One wheel design has to serve at all four corners of a small stalking toy, 800 pieces a year. The front pair sit on turning legs, 25 mm from the drive shaft, and are fixed there as round feet. The rear pair turn with an axle 62.2 mm from the same shaft. Seen from the side, front and rear wheels must not overlap, because their planes are only 0.5 mm apart. When both legs are level, the toy's belly hangs 13.8 mm below the wheel centres and has to clear the table.

Every wheel grips a dowel of 3.50 to 3.55 mm and is held between collars of 8 mm diameter, some of them glued to it. A wheel may have to carry the toy's full 1.2 N. There is 3 mm of width for it.

Two limits bracket the diameter. The rims meet when 25 mm plus one diameter reaches 62.2, so 37.2 mm is the ceiling; the belly touches at 27.6 mm. I take 35 mm, which leaves 2.2 mm between front and rear rims and 3.7 mm under the belly.

It is laser-cut from 3 mm MDF. Ten spokes, 2.6 mm wide, run into a rim 3.5 mm wide. Near the middle the spokes merge by themselves into solid sheet out to a radius of 4.2 mm, so an 8 mm collar has full contact for its glue and no separate hub is needed.

The bore is 3.4 mm, held to ±0.08 by setting the laser on a trial piece. On the gauged dowel it is always 0.02 to 0.23 mm tight. The bare wooden rim gives little grip and will skid on a smooth table; I accept that for a one-piece wheel.

CAD program (build123d, mm):

```python
"""Wheel."""

from build123d import *

SHEET = 3  # MDF
PUSH_BORE = 3.4  # wheels and collars grip their dowel
WHEEL_D, RIM_W, SPOKES, SPOKE_W = 35, 3.5, 10, 2.6

with BuildPart() as wheel:
    with BuildSketch():
        Circle(WHEEL_D / 2)
        Circle(WHEEL_D / 2 - RIM_W, mode=Mode.SUBTRACT)
        with PolarLocations(0, SPOKES // 2, angular_range=180):
            Rectangle(WHEEL_D - RIM_W, SPOKE_W)
        Circle(PUSH_BORE / 2, mode=Mode.SUBTRACT)
    extrude(amount=SHEET)

result = wheel.part
```
